Design the seat for a toy car's solar panel. A child turns the panel toward the sun, and it must stay there.

Measure from the pivot axis, which runs across the car (y); x is rearward, z up.
- The car offers an eye: 5.1 mm hole, 7 mm outside, from y = -4 to 3.
- A stock wave washer, 5.1 x 7 mm, gives the friction. It must work at a height of 0.5 mm however hard the child tightens things.
- Panel: 50 x 50 mm, 8 g, on a 25 x 25 mm adhesive pad.
- Two 0.9 mm leads leave its underside at x = -8.8, y = 16.2. A pull on them must not reach the solder.
- Tilt: at least 12 degrees each way from level.
- In the way: a lug of 3.7 mm radius at x = 11.6, z = -3.3, and an arc of 36.7 mm radius about x = 1.5, z = -35.1, which spans only y = -2.5 to 2.5.

Yearly need: 50,000.

Friction that doesn't depend on the child's hand needs a hard stop. A 4.9 mm spigot passes through the eye and ends at y = 3.5, which is 0.5 mm beyond it. A flange-head screw, 3 x 15 mm, is driven home on that end, so the spigot sets the washer's height.

The seat is a plate of 32 x 28 x 1.8 mm, larger than the pad. Its underside is 3.7 mm above the axis. It clears the eye and meets the lug at atan(3.3 / 11.6), about 16 degrees back. Forward it reaches the arc at about 22.5 degrees.

A 3 mm post beside the leads takes a cable tie, which carries their pull.

The part is moulded in ABS. A window in the plate lets a blade form the top of the spigot, and a pin on a slide forms the bore and the screw's pilot. The screw boss is hollowed from above to avoid a thick lump.

CAD program (FreeCAD, mm):

```python
"""Cradle. The panel's seat, about its pivot. The pivot's screw is driven home on the end of the spigot, which sets the height of the wave washer."""

import FreeCAD as App
import Part
from FreeCAD import Vector
from math import radians, tan

DRAFT = 0.8
SLOPE = tan(radians(DRAFT))
PILOT = 2.4
PIVOT_D = 7
PIVOT_FROM = -4
PIVOT_TO = 3
CRADLE_BOSS_L = 9.8
CRADLE_L = 32
CRADLE_W = 28
CRADLE_T = 1.8
CRADLE_LIFT = 3.7
SPIGOT_D = 4.9
SPIGOT_BORE = 3.05
WASHER_T = 0.5
SPIGOT_END = PIVOT_TO + WASHER_T
TIE_X = -10
TIE_Y = 14
TIE_POST_D = 3
TIE_POST_END = -1


def wall_of(side_view, section):
    """A drafted wall: its side view in x and z, limited by its section in y and z."""
    wall = side_view.translated(Vector(0, -60, 0)).extrude(Vector(0, 120, 0))
    points = [Vector(-120, y, z) for y, z in section]
    limit = Part.Face(Part.makePolygon(points + points[:1])).extrude(Vector(240, 0, 0))
    return wall.common(limit)


def post(x, y, diameter, root, tip):
    """A round boss or core pin that has this diameter at its tip and grows toward its root."""
    length = abs(tip - root)
    return Part.makeCone(diameter / 2 + length * SLOPE, diameter / 2, length, Vector(x, y, root), Vector(0, 0, tip - root))


def block(x0, x1, y0, y1, root, tip):
    """A rectangular rib or pocket that has this size at its root and narrows toward its tip."""
    lean = abs(tip - root) * SLOPE
    sections = []
    for z, less in ((root, 0), (tip, lean)):
        sections.append(Part.makePolygon([
            Vector(x0 + less, y0 + less, z),
            Vector(x1 - less, y0 + less, z),
            Vector(x1 - less, y1 - less, z),
            Vector(x0 + less, y1 - less, z),
            Vector(x0 + less, y0 + less, z),
        ]))
    return Part.makeLoft(sections, True, True)


def rod(x, z, diameter, y0, y1):
    """A cylinder across the car."""
    return Part.makeCylinder(diameter / 2, abs(y1 - y0), Vector(x, min(y0, y1), z), Vector(0, 1, 0))


r, end, top = PIVOT_D / 2, PIVOT_FROM - CRADLE_BOSS_L, CRADLE_LIFT + CRADLE_T
ear = Part.Face(Part.Wire([
    Part.Arc(Vector(-r, 0, 0), Vector(0, 0, -r), Vector(r, 0, 0)).toShape(),
    Part.LineSegment(Vector(r, 0, 0), Vector(r + 0.1, 0, CRADLE_LIFT + 0.5)).toShape(),
    Part.LineSegment(Vector(r + 0.1, 0, CRADLE_LIFT + 0.5), Vector(-r - 0.1, 0, CRADLE_LIFT + 0.5)).toShape(),
    Part.LineSegment(Vector(-r - 0.1, 0, CRADLE_LIFT + 0.5), Vector(-r, 0, 0)).toShape(),
]))

cradle = Part.makeBox(CRADLE_L, CRADLE_W, CRADLE_T, Vector(-CRADLE_L / 2, -CRADLE_W / 2, CRADLE_LIFT))
corners = [e for e in cradle.Edges if e.BoundBox.ZLength > CRADLE_T / 2]
cradle = cradle.makeFillet(5, corners)
cradle = cradle.fuse(Part.makeCylinder(TIE_POST_D / 2 + 0.2, CRADLE_T, Vector(TIE_X, TIE_Y, CRADLE_LIFT))).removeSplitter()
slot_w = SPIGOT_D + 1.2
cradle = cradle.cut(Part.makeBox(slot_w, SPIGOT_END - PIVOT_FROM + 0.6, CRADLE_T + 2, Vector(-slot_w / 2, PIVOT_FROM, CRADLE_LIFT - 1)))

cradle = cradle.fuse(wall_of(ear, [(end, CRADLE_LIFT + 0.5), (PIVOT_FROM, CRADLE_LIFT + 0.5), (PIVOT_FROM, -r), (end + 0.15, -r)])).removeSplitter()
cradle = cradle.cut(block(CRADLE_T - r, r - CRADLE_T, end + CRADLE_T, PIVOT_FROM - CRADLE_T, top, PILOT / 2 + CRADLE_T))

spigot = rod(0, 0, SPIGOT_D, PIVOT_FROM, SPIGOT_END)
spigot = spigot.makeChamfer(0.15, [e for e in spigot.Edges if abs(e.CenterOfMass.y - SPIGOT_END) < 0.01])
cradle = cradle.fuse(spigot).removeSplitter()
cradle = cradle.fuse(post(TIE_X, TIE_Y, TIE_POST_D, CRADLE_LIFT, TIE_POST_END)).removeSplitter()
cradle = cradle.cut(post(0, 0, PILOT - 0.1, PIVOT_FROM, end + 1.2).rotated(Vector(0, 0, 0), Vector(1, 0, 0), -90))
cradle = cradle.cut(rod(0, 0, SPIGOT_BORE, PIVOT_FROM, SPIGOT_END))

result = cradle.removeSplitter()
Part.show(result)
```
